A lapping machine's upper plate hangs on its spindle by a gimbal, so that it can lie flat on the work. This is the ring between the two.

Datum: the point where the spindle's axis crosses the pin axes. The spindle is 45 mm in diameter and the plate's housing has a 110 mm bore. A 16 mm pin crosses the spindle and reaches radius 50 mm on both sides. At right angles to it, in the same plane, two 16 mm pins reach in from the housing to radius 25 mm. All run in pressed bushes, 18 mm outside and 25 mm long.

The ring must pass 215 N m and 1,223 N of thrust, and rock 2 degrees about each pin axis. It must also keep the plate within 0.25 mm of the spindle's axis. There is room for 29 mm below the datum and 60 mm above. Slurry mist gets in. 25 a year.

The ring has two jobs that pull apart: a close fit to centre the plate, and freedom to rock.

A close plain cylinder would jam. With 0.1 mm of clearance and 18 mm of half height, it could tilt only 0.3 degrees. So both faces are crowned. A 3 mm land at mid-height measures 45.2 mm inside and 109.8 mm outside, 0.1 mm clear of each neighbour. That keeps the plate within 0.2 mm. From the lands the faces fall away by 0.8 mm towards the ends. The gap there is 0.9 mm, and 2 degrees needs 18 × tan 2° = 0.63 mm.

Two 18 mm bores cross at right angles through the middle and take the bushes. The torque puts 2,790 N on each bush and the thrust 612 N across it, together 2,860 N, or 7 MPa. A height of 36 mm leaves 9 mm of metal above and below each bore.

304 stainless resists the mist. Each half of the crown is turned from its own end, then each pair of seats is reamed in line.

The part in FreeCAD (millimetres):

```python
"""Gimbal ring. Crowned inside and outside, so that it centres the plate and still rocks."""

import FreeCAD as App
import Part
from FreeCAD import Vector

SEAL_BORE = 45
GIMBAL_D = 110
GIMBAL_H = 36
GIMBAL_PLAY = 0.2
GIMBAL_LAND = 3
GIMBAL_RELIEF = 0.8
PIN_BUSH_OD = 18


def turned(*points):
    """Revolves a section given as (diameter, z)."""
    section = [Vector(d / 2, 0, z) for d, z in points]
    face = Part.Face(Part.makePolygon(section + section[:1]))
    return face.revolve(Vector(0, 0, 0), Vector(0, 0, 1), 360)


half, hole, rim = GIMBAL_H / 2, SEAL_BORE + GIMBAL_PLAY, GIMBAL_D - GIMBAL_PLAY
land, relief = GIMBAL_LAND / 2, 2 * GIMBAL_RELIEF
ring = turned((hole + relief, -half), (rim - relief, -half), (rim, -land), (rim, land), (rim - relief, half),
              (hole + relief, half), (hole, land), (hole, -land))
for way in (Vector(1, 0, 0), Vector(0, 1, 0)):
    ring = ring.cut(Part.makeCylinder(PIN_BUSH_OD / 2, 2 * GIMBAL_D, way * -GIMBAL_D, way))

result = ring
Part.show(result)
```
